- Top slide of a hand-moved wafer stage; it carries the wafer ring's riser and travels 52.5 mm each way along y.
- Datum: wafer centre, on the top face of the saddle below; x right, y back, z up.
- Two ball blocks, 20 wide and 40 long, tops at z = 10, centred on (±38, -8). Each has four M3 threads, 3 deep, spaced 15 in x and 16 in y.
- Stop lugs on the saddle, 19 wide and 9 high, stand in line with the blocks at both ends.
- Riser: foot 28 x 22 mm at z = 13.5, centred on (0, -94), M3 threads at (±10, -90). A 12 mm stem hangs up to 7.5 mm below it.
- Rack bracket: on the right flank at x = 58, two M3 screws at y = 0 and 8, z = 5.5.
- A fixed arm passes over the slide at z = 20.
- Load: 0.5 kg above the wafer centre.
- Static from the wafer ring drains through the riser, this slide and the ball blocks.

Only 3.5 mm lies between the ball blocks and the riser's foot. A flat plate that thin would be limp, so the slide is 12.5 mm thick and swallows the blocks in two channels, 21 mm wide and 9 mm deep. Its full-depth ribs hang down to 1 mm over the saddle. The channels run from end to end, so the stop lugs pass inside them with 1 mm to spare.

It is milled from aluminium 6061, channels first, and anodised. At 116 x 130 mm it reaches forward under the riser. Anodising insulates, so the channel roofs where the ball blocks bear and the top under the riser's foot are masked and stay bare, to let static drain.

The block screws are countersunk in the 3.5 mm roof, which keeps the full 6.5 mm free under the fixed arm. The riser's screws come from below, with their heads sunk 6.5 mm, and a 12.5 mm hole lets the stem down. The two M3 threads for the rack bracket run 9.5 mm through the right-hand rib into the channel.

The model, in FreeCAD:

```python
"""Upper slide. x and y are taken from the wafer centre; z = 0 is the slide's underside, 1 mm above the saddle's top face."""

import FreeCAD as App
import Part
from FreeCAD import Vector


def grid(us, vs):
    return [(u, v) for u in us for v in vs]


def both(half, middle=0):
    return (middle - half, middle + half)


def shifted(points, by):
    return [(u + by[0], v + by[1]) for u, v in points]


CLEAR = {2: 2.4, 2.5: 2.9, 3: 3.4, 4: 4.5, 5: 5.5, 6: 6.6}
COUNTERBORE = {3: 6.5, 4: 8, 5: 10, 6: 11}
MGN9 = dict(top=10, holes=grid(both(8), both(7.5)))
Y_RAILS, Y_RAIL_MIDDLE, CHANNEL_W = both(38), -8, 21
SLIDE_X, SLIDE_Y, SLIDE_T = both(58), (-105, 25), 12.5
ANCHOR_SCREWS = grid((0, 8), [4.5])
STEM_Y = -94
STEM_D = 12
RISER_SCREWS = grid(both(10), [4])
UP, DOWN = Vector(0, 0, 1), Vector(0, 0, -1)


def block(xs, ys, zs):
    """A rectangle, extruded from one height to the other."""
    return Part.makeBox(xs[1] - xs[0], ys[1] - ys[0], zs[1] - zs[0], Vector(xs[0], ys[0], zs[0]))


def drilled(places, diameter, depth, way):
    return [Part.makeCylinder(diameter / 2, depth, place, way) for place in places]


def coned(places, diameter, mouth, way):
    return [Part.makeCone(mouth / 2, diameter / 2, (mouth - diameter) / 2, place, way) for place in places]


def counterbored(places, size, depth, sunk, way):
    return drilled(places, CLEAR[size], depth, way) + drilled(places, COUNTERBORE[size], sunk, way)


def countersunk(places, size, depth, way):
    return drilled(places, CLEAR[size], depth, way) + coned(places, CLEAR[size], 2.24 * size, way)


Y_BLOCK_HOLES = [(x + rail, y + Y_RAIL_MIDDLE) for rail in Y_RAILS for y, x in MGN9["holes"]]

p = block(SLIDE_X, SLIDE_Y, (0, SLIDE_T))
for x in Y_RAILS:
    p = p.cut(block(both(CHANNEL_W / 2, x), SLIDE_Y, (0, MGN9["top"] - 1)))

holes = countersunk([Vector(x, y, SLIDE_T) for x, y in Y_BLOCK_HOLES], 3, SLIDE_T, DOWN)
holes += drilled([Vector(0, STEM_Y, SLIDE_T)], STEM_D + 0.5, SLIDE_T, DOWN)
holes += counterbored([Vector(x, y, 0) for x, y in shifted(RISER_SCREWS, (0, STEM_Y))], 3, SLIDE_T, SLIDE_T - 6, UP)
holes += drilled([Vector(SLIDE_X[1], y, z) for y, z in ANCHOR_SCREWS], 3, SLIDE_X[1] - Y_RAILS[1] - CHANNEL_W / 2, Vector(-1, 0, 0))
for hole in holes:
    p = p.cut(hole)

result = p.removeSplitter()
Part.show(result)
```
